Two people look out of a wooden toy car, and this piece is the head of one of them. It stands in a round window through a 20 mm thick body and never comes out. Heights are from the flat seat in the window's floor.

- Seat: 11.3 mm along the car, 12 mm across, with an 8 mm hole at its centre.
- Window: 28 mm across, its axis 12.8 mm up.
- Dowel: 8 mm fluted beech with 1 mm end chamfers, upright through the hole, finally 16.3 mm proud. While the head is put in from the side, only 2 mm stands out; the rest is pressed up afterwards.
- Width: within 15 mm of the body's mid-plane on each side.
- Loads: 90 N in any direction, 0.34 N m of twist, drops from 850 mm.
- It will be licked and wiped, so no sharp edges.
- 4,000 a year are needed.

A ball reads as a head from both sides and can be turned from beech rod in one chucking. At 25 mm across it can lift almost 3 mm inside the window, so it passes over the 2 mm dowel tip and drops onto it.

A 10 mm flat foot sits wholly on the seat and stops the ball rocking. The bore is 8 mm, countersunk 0.5 mm to find the tip, and 18.5 mm deep. That leaves 2.2 mm beyond the dowel's end for surplus glue, and 4.7 mm of wood above.

About 14.8 mm of the dowel is glued, so a 90 N pull puts 90 / (π × 8 × 14.8) = 0.24 MPa on the joint. The foot's ring outside the countersink is only 0.5 mm wide; it steadies the ball, and the dowel holds it.

The crown has a 7 mm flat from the lathe, blended in at 4 mm radius. Drum sanding, painted hair and face, and varnish finish the ball.

The part in CadQuery (millimetres):

```python
"""Head, crown up (+Z). The origin is the ball's centre, 11.5 mm above the seat."""

import math
import cadquery as cq

COUNTERSINK = 0.5  # leads the dowel into the head
HEAD_D = 25
HEAD_CROWN_D = 7  # the flat on top
HEAD_CROWN_R = 4  # blends that flat into the ball
HEAD_FOOT_D = 10  # the flat round the bore
HEAD_BORE_DEPTH = 18.5
WOOD_DOWEL_D = 8  # diameter, and the drill's
HEAD_ABOVE = HEAD_CROWN_R + math.sqrt((HEAD_D - 2 * HEAD_CROWN_R)**2 - HEAD_CROWN_D**2) / 2  # from the ball's centre to each flat
HEAD_BELOW = math.sqrt(HEAD_D**2 - HEAD_FOOT_D**2) / 2

# Where the ball meets the crown's blend
blend = HEAD_D / (HEAD_D - 2 * HEAD_CROWN_R)
blend_x = HEAD_CROWN_D / 2 * blend
blend_z = (HEAD_ABOVE - HEAD_CROWN_R) * blend

head = (
    cq.Workplane("XZ")
    .moveTo(0, -HEAD_BELOW)
    .lineTo(HEAD_FOOT_D / 2, -HEAD_BELOW)
    .threePointArc((HEAD_D / 2, 0), (blend_x, blend_z))
    .tangentArcPoint((HEAD_CROWN_D / 2, HEAD_ABOVE), relative=False)
    .lineTo(0, HEAD_ABOVE)
    .close()
    .revolve(360, (0, 0, 0), (0, 1, 0))
)

# Dowel bore, with room for glue over the dowel's end
head = (
    head.faces("<Z")
    .workplane(origin=(0, 0, -HEAD_BELOW))
    .cskHole(WOOD_DOWEL_D, WOOD_DOWEL_D + 2 * COUNTERSINK, 90, depth=HEAD_BORE_DEPTH)
)

result = head
```
